A robot's elbow is driven by a servo on one side. On the other side this part is the pivot, and it also carries the end-stop pin. Distances are from the outer face of the forearm's 5 mm plastic rail.

- Rail: a 10 mm hole on the axis and four 3.1 mm holes on a 20 mm circle, at 45° to the forearm's line, with screws from behind.
- Bearing: 8 × 16 × 5 mm, from 6 to 11 mm out, in a fixed plate that lies from 5 to 11 mm. An M5 screw and washer hold its inner ring.
- Stop: a 5 × 10 mm dowel, 16 mm from the axis and 70° from the forearm's line, on the side away from the elbow's bend, runs in a slot in that plate.
- Loads: 60 N on the bearing. The unpowered arm rests on the stop with 2.5 N m. The servo can stall at 20 N m, but its controller halts 2° short.
- Humid air.
- Make five a year.

One turned piece of 303 stainless keeps pilot, flange and bearing seat on one axis, and it needs no plating in damp air.

A 9.95 mm pilot, 4.5 mm long, enters the rail and takes the shear. The 4 mm flange takes the tilt and has four tapped M3 holes. It is 42 mm across, which leaves 2.5 mm of metal outside the stop pin's hole.

A 10 mm collar sets the bearing 6 mm out, so the flange stays 1 mm clear of the fixed plate. The 7.99 mm seat ends 0.1 mm below the bearing's face. The M5 screw therefore clamps the inner ring against steel, not against the end of the stub.

The dowel is pressed into a 4.98 mm hole. At 2.5 N m it carries 156 N. A runaway servo at 20 N m would put 1,250 N on it and could spread the hole in the thin flange. The controller's halt is no help there, since a servo runs away only when that halt has failed. So the torque limit in the servo itself must be set to 4 N m before the arm first runs, which is still 1.6 times the arm's 2.5 N m. With the arm's weight pushing the same way, the stop then takes 6.5 N m. The pin carries 406 N, 5.5 mm from the middle of the flange, and presses on the hole's edge with about 190 MPa; 303 yields at about 240 MPa. The blow of an arm that reaches the stop at speed, or a fault inside the servo, could still spread the hole, and the stub must then be replaced.

CAD program (build123d, mm):

```python
"""Elbow stub."""

import math
from functools import cache
from build123d import *

X, Y, Z = Vector(1, 0, 0), Vector(0, 1, 0), Vector(0, 0, 1)
UP = (Align.CENTER, Align.CENTER, Align.MIN)
CUT = Mode.SUBTRACT
PITCH = {2.5: 0.45, 3: 0.5, 4: 0.7, 5: 0.8, 6: 1.0, 12: 1.5}
THREAD = {3: 9, 4: 10, 5: 13, 6: 15}  # depth of a blind thread
B688 = (8, 16, 5)
SHAFT_SLIP = 0.02
TONGUE_W = 68
LARGE = dict(near=16.5, far=48.5, w=30, top=6, low=40, ear=9, ear_t=4, hole_in=5, hole_y=9, hole=4.5, horn=11, horn_t=4, horn_d=28, pcd=20, m=3, spline=8)
ARM_GAP = 46
STUB_T = 4
STUB_PILOT = 10
STUB_PILOT_L = 4.5
STUB_COLLAR = 10
STUB_THREAD = 9
ELBOW_SWEEP = 140
ELBOW_FLANGE = 42
ELBOW_PIN = (5, 10)
ELBOW_PIN_R = 16
ELBOW_PIN_GRIP = 0.02


def polar(r, angle):
    return (r * math.cos(math.radians(angle)), r * math.sin(math.radians(angle)))


def ring(pcd, count=4, start=45):
    return [polar(pcd / 2, start + 360 * k / count) for k in range(count)]


def lifted(points, z):
    return [(x, y, z) for x, y in points]


def at(frame, point=(0, 0, 0), z=Z, x=None):
    """A place in a frame, with its own z and x axes."""
    return frame * Plane(Vector(point), x_dir=x or (Y if abs(z.X) > 0.9 else X - z * z.X), z_dir=z).location


def bosses(points, d, length, way=Z, mode=Mode.ADD):
    with Locations(*[at(Pos(), p, way) for p in points]):
        Cylinder(d / 2, length, align=UP, mode=mode)


def holes(points, d, depth, way=Z):
    bosses(points, d, depth, way, CUT)


def blind_threads(points, m, way=-Z, depth=None):
    """Tapped to depth; the core hole runs three pitches on and ends in the drill's point."""
    depth = depth or THREAD[m]
    holes(points, m, depth, way)
    drilled(points, m - PITCH[m], depth + 3 * PITCH[m], way)


def section(points):
    """A closed outline; a third number is a chamfer, or a radius if negative."""
    with BuildSketch(mode=Mode.PRIVATE) as sketch:
        with BuildLine():
            Polyline(*[p[:2] for p in points], close=True)
        make_face()
        for x, y, size in (p for p in points if len(p) == 3):
            corner = sketch.vertices().sort_by_distance((x, y, 0))[0]
            chamfer(corner, size) if size > 0 else fillet(corner, -size)
    return sketch.sketch


def turn(points):
    revolve(Plane.XZ * section(points), Axis.Z)


def drilled(points, d, depth, way):
    holes(points, d, depth, way)
    with Locations(*[at(Pos(), Vector(p) + way * depth, way) for p in points]):
        Cone(d / 2, 0, 0.3 * d, align=UP, mode=CUT)


STUB_SEAT = (TONGUE_W - ARM_GAP) / 2 - B688[2]  # from the face that it stands on
STUB_TOP, ELBOW_PIN_AT = STUB_SEAT + B688[2] - 0.1, polar(ELBOW_PIN_R, ELBOW_SWEEP / 2)


def stub_profile(flange):
    pilot, r = (STUB_PILOT - 0.05) / 2, (B688[0] - SHAFT_SLIP / 2) / 2
    return [(0, -STUB_PILOT_L), (pilot, -STUB_PILOT_L, 0.5), (pilot, 0), (flange / 2, 0, 0.3), (flange / 2, STUB_T, 0.3), (STUB_COLLAR / 2, STUB_T), (STUB_COLLAR / 2, STUB_SEAT), (r, STUB_SEAT), (r, STUB_TOP, 0.4), (0, STUB_TOP)]


def stub(flange):
    """Its pilot takes the shear and its flange the moment; the bearing is clamped on steel alone."""
    turn(stub_profile(flange))
    holes(lifted(ring(LARGE["pcd"]), 0), 3, STUB_T)
    blind_threads([(0, 0, STUB_TOP)], 5, -Z, STUB_THREAD)


@cache
def make_elbow_stub():
    with BuildPart() as pivot:
        stub(ELBOW_FLANGE)
        holes([(*ELBOW_PIN_AT, 0)], ELBOW_PIN[0] - ELBOW_PIN_GRIP, STUB_T)
    return pivot.part


result = make_elbow_stub()
```
